Seal the joint between a cast connector box and the flat roof of a servo motor against coolant splash and dust. The origin is the connector's centre, x to the motor's rear.

- The box covers x = -20.3 to 46 and y = ±20.3.
- Six screws clamp it, at x = ±14.7 and 34, all at y = ±14.7. Round each screw the box has a collar, 5 across and 1.2 high, that lands on the roof. The joint therefore always closes to 1.2 mm.
- The screw holes run on into the motor, so water should be kept from them too.
- These must stay open inside: an earth terminal 8 across at (-3.2, 13), with its lead toward -y, a pin head 7 across at (19, 0), and a lead bushing 17 across at (34, 0).

The box is a plain casting and its face isn't machined. We build 20,000 motors a year.

The collars fix the closed gap, so the free thickness sets the squeeze. NBR sheet of 1.5 mm, closed to 1.2, is squeezed by a fifth, enough to follow an as-cast face. NBR also stands up to coolant and oil. A flat outline like this is cut on a steel-rule die.

The outside follows the box, 66.3 x 40.6 mm. The six holes are 5.2 across, so the gasket slips over the 5 mm collars, which also place it.

Inside is one cross-shaped window with a long arm to the rear. The cross is 34.6 mm each way and its arms are 18.2 wide. That leaves the earth terminal, the pin's head and the 17 mm bushing free. The rubber is 3 mm wide along the edges, and at least 3 mm remains round every collar. So within the joint each screw is sealed on all sides, from the weather and from the inside. Water that runs down along a screw has to be stopped at its thread.

The model, in CadQuery:

```python
"""Block gasket."""

import math
import cadquery as cq

BLOCK = 40.6
BLOCK_CORNER = 3.5
FOOT_END = 46
FOOT_SCREW_AT = 34
GASKET_FREE = 1.5
GASKET_WEB = 3
STOP_HOLE = 5.2
SHELL_HOLES = 29.4


def polar(r, degrees):
    return r * math.cos(math.radians(degrees)), r * math.sin(math.radians(degrees))


def turned(x, y, degrees):
    c, s = polar(1, degrees)
    return x * c - y * s, x * s + y * c


SHELL_SCREWS = [turned(SHELL_HOLES / 2, SHELL_HOLES / 2, 90 * k) for k in range(4)]
FOOT_SCREWS = [(FOOT_SCREW_AT, side * SHELL_HOLES / 2) for side in (1, -1)]

inner, arm = BLOCK - 2 * GASKET_WEB, SHELL_HOLES - STOP_HOLE - 2 * GASKET_WEB

window = (
    cq.Workplane("XY")
    .box(inner, arm, GASKET_FREE, centered=(True, True, False))
    .union(cq.Workplane("XY").box(arm, inner, GASKET_FREE, centered=(True, True, False)))
    .union(cq.Workplane("XY").box(FOOT_END - GASKET_WEB, arm, GASKET_FREE, centered=(False, True, False)))
    .edges("|Z")
    .fillet(1.5)
)

gasket = (
    cq.Workplane("XY")
    .moveTo((FOOT_END - BLOCK / 2) / 2, 0)
    .rect(FOOT_END + BLOCK / 2, BLOCK)
    .extrude(GASKET_FREE)
    .edges("|Z")
    .fillet(BLOCK_CORNER)
    .cut(window)
    .pushPoints(SHELL_SCREWS + FOOT_SCREWS)
    .circle(STOP_HOLE / 2)
    .cutThruAll()
)

result = gasket
```
